- Left upright of a two-wheeled cart for strap coils; it also forms the handle and the front foot on its side.
- Datum: the floor point below the upright's vertical centreline.
- Crossmember: a 38 mm high box section meets the upright from the side, centred 362 mm up.
- Axle: a 12.7 mm bar runs crosswise against the tube's back, centred 76 mm up and 12.7 mm behind.
- Tray: its flat side lies against the tube's inner side from 737 mm upwards.
- Handle: ends 208 mm behind and 905 mm up, rising 25 degrees towards the packer. It takes a 102 mm long push-on grip for 24 mm round stock.
- Foot: a push-in plug with a 24.5 mm head touches the floor 250 mm ahead. Nothing else there may touch.
- Load: 176 N upward at the handle when the loaded cart is lifted.
- Damp loading bays; 3,000 a year.

One piece can serve as foot, upright and handle, so I bend it from a single length of S235 tube, 23.8 mm outside to suit the grip, with a 1.5 mm wall. Lifting gives 176 N x 208 mm = 37 N·m in the upright. The section modulus is 552 mm³, so the stress is 66 MPa against a yield of 235.

Both bends lie in one plane and share a 75 mm centreline radius, about three diameters, so one rotary-draw die makes them, with a half turn of the tube between bends. Keeping them in one plane also keeps the inner side flat to the tray, even round the upper bend.

The foot rises 6.5 degrees from its plug towards the lower bend, so that only the plug touches the floor. More than 180 mm stays straight at each end, which gives the bender a hold and the grip a straight seat. Powder coat follows welding.

The part in OpenSCAD (millimetres):

```openscad
// Left tube.

$fn = 192;

TUBE_D = 23.812;
TUBE_R = 75;
TUBE_WALL = 1.5;
FOOT_LENGTH = 252;
FOOT_SLOPE = 6.5;
HANDLE_Z = 808;
HANDLE_LENGTH = 230;
HANDLE_BEND = 65;
PLUG_D = 24.5;
PLUG_HEAD = 4;
PLUG_EDGE = 3;
FOOT_AT = FOOT_LENGTH * cos(FOOT_SLOPE);
FOOT_Z = PLUG_D / 2 * cos(FOOT_SLOPE) + (PLUG_HEAD - PLUG_EDGE) * sin(FOOT_SLOPE);
KNEE_Z = FOOT_Z + FOOT_LENGTH * sin(FOOT_SLOPE);
eps = 0.01;

// arc in the YZ plane about [y, z], counterclockwise from the angle start
module bend(d, y, z, start, angle) {
    translate([0, y, z])
        rotate([90, 0, 90])
            rotate([0, 0, start])
                rotate_extrude(angle = angle)
                    translate([TUBE_R, 0])
                        circle(d = d);
}

// solid rod along the tube's path, longer by extra at both ends
module tube_path(d, extra = 0) {
    // distance from each corner to the ends of its bend
    knee = TUBE_R * tan((90 - FOOT_SLOPE) / 2);
    neck = TUBE_R * tan(HANDLE_BEND / 2);

    // foot
    translate([0, -FOOT_AT, FOOT_Z])
        rotate([FOOT_SLOPE - 90, 0, 0])
            translate([0, 0, -extra])
                cylinder(d = d, h = FOOT_LENGTH - knee + extra + eps);

    bend(d, -TUBE_R, KNEE_Z + knee, FOOT_SLOPE - 90, 90 - FOOT_SLOPE);

    // upright
    translate([0, 0, KNEE_Z + knee - eps])
        cylinder(d = d, h = HANDLE_Z - neck - KNEE_Z - knee + 2 * eps);

    bend(d, TUBE_R, HANDLE_Z - neck, 180 - HANDLE_BEND, HANDLE_BEND);

    // handle
    translate([0, 0, HANDLE_Z])
        rotate([-HANDLE_BEND, 0, 0])
            translate([0, 0, neck - eps])
                cylinder(d = d, h = HANDLE_LENGTH - neck + extra + eps);
}

difference() {
    tube_path(TUBE_D);
    tube_path(TUBE_D - 2 * TUBE_WALL, extra = 1);
}
```
